Cover the axle screw in the outer face of a small track wheel, and let a service hand take the cover off again with a screwdriver. From the wheel's face, the round recess is 8 mm deep and 40 mm across at its floor, 40.2 mm at the mouth. The floor is 2.5 mm thick and has two opposite windows, 7 mm wide, from 16.3 to 19.5 mm off the axis; behind it there is 10 mm of free depth outside a 29 mm circle. The screw's head and its 10 mm washer stand in the middle, up to 3 mm below the face. The wheel turns at about 50 rpm in pool water and carries no load through the cover. 120,000 a year.

Nothing pulls on this cover, so it needs no screw of its own: PP, injection moulded, with two snap hooks. Each hook is 6 mm wide, passes a window and catches 0.7 mm behind the recess's floor. It bends over 9.6 mm of length, so the strain is 1.5 x 1.5 x 0.7 / 9.6² = 1.7 per cent, which PP takes repeatedly.

The plate is 2.2 mm thick and 39.4 mm across, and stands 0.5 mm proud of the wheel. A ring under it, 14.4 mm across inside, lands on the recess's floor round the washer, so a knock doesn't reach the hooks. The plate clears the screw's head by more than 1 mm. A notch in the edge takes the screwdriver. The plate hides the barbs from the blade, so the lift itself must free them, and catching faces at 90 degrees to the pull wouldn't bend the hooks inward. These faces therefore slope at 45 degrees, from the hook's outer face, level with the underside of the recess's floor, to 0.8 mm lower at the barb's edge. To bend a hook by 0.7 mm takes 1300 x 6 x 1.5³ x 0.7 / (4 x 9.6³) = 5.2 N; with a friction of 0.3 on the slope, that is a pull of 5.2 x 1.3 / 0.7 = 10 N a hook, which a screwdriver gives easily. Small slides form the barbs.

The part in build123d (millimetres):

```python
"""Rear cap. z runs outward along the wheel's axis: the wheel's face lies at z = 41.5, and the recess's floor at z = 33.5."""

from math import radians, tan
from build123d import *

WALL = 2.5
DRAFT = 0.6
FLANGE_Z = 39
WHEEL_FACE = FLANGE_Z + WALL
REAR_WEB_Z = 31
REAR_RECESS_R = 20


def cut(*tools):
    add(list(tools), mode=Mode.SUBTRACT)


def pad(w, l, z0, z1, at=(0, 0), r=0, draft=DRAFT):
    """A rectangular pad, rib or core, w by l at z0, that narrows toward z1."""
    grow = max(-abs(z1 - z0) * tan(radians(draft)), 0)
    wide, narrow = (z1, z0) if grow else (z0, z1)
    with BuildPart() as p:
        with BuildSketch(Plane((*at, wide), x_dir=(1, 0, 0), z_dir=(0, 0, narrow - wide))):
            RectangleRounded(w + 2 * grow, l + 2 * grow, r + grow) if r else Rectangle(w + 2 * grow, l + 2 * grow)
        extrude(amount=abs(z1 - z0), taper=abs(draft))
    return p.part


def turned(*profile):
    """A solid of revolution about z from (radius, z) corners."""
    with BuildPart() as p:
        with BuildSketch(Plane.XZ):
            Polygon(*profile, align=None)
        revolve(axis=Axis.Z)
    return p.part


def prism(outline, a, b, plane=Plane.YZ):
    """An outline drawn on the plane, extruded from a to b along its normal."""
    with BuildPart() as p:
        with BuildSketch(plane.offset(a)):
            Polygon(*outline, align=None)
        extrude(amount=b - a, dir=plane.z_dir)
    return p.part


def cap_hook(r, z_root, z_catch):
    """A hook whose outer face lies at radius r; its barb points outward, and catches with a 45 degree slope, so that a pull frees it."""
    return prism([(r - 1.5, z_root + 0.5), (r - 1.3, z_catch - 3), (r - 0.3, z_catch - 3), (r + 0.8, z_catch - 1.1), (r + 0.8, z_catch - 0.8), (r, z_catch), (r, z_root + 0.5)], -3, 3, Plane.XZ)


r, top = REAR_RECESS_R, WHEEL_FACE + 0.5
with BuildPart() as p:
    add(turned((0, top), (6, top), (6.4, top - 0.4), (7, top), (r - 1, top), (r - 0.3, top - 0.7), (r - 0.3, top - 2.2), (9, top - 2.2), (8.9, REAR_WEB_Z + WALL), (7.3, REAR_WEB_Z + WALL), (7.2, top - 2.2), (0, top - 2.2)))
    with PolarLocations(0, 2):
        add(cap_hook(r - 0.6, top - 2.2, REAR_WEB_Z))
    cut(pad(5, 3, top - 3, top + 1, (0, -r), draft=0))  # pry notch

result = p.part
```
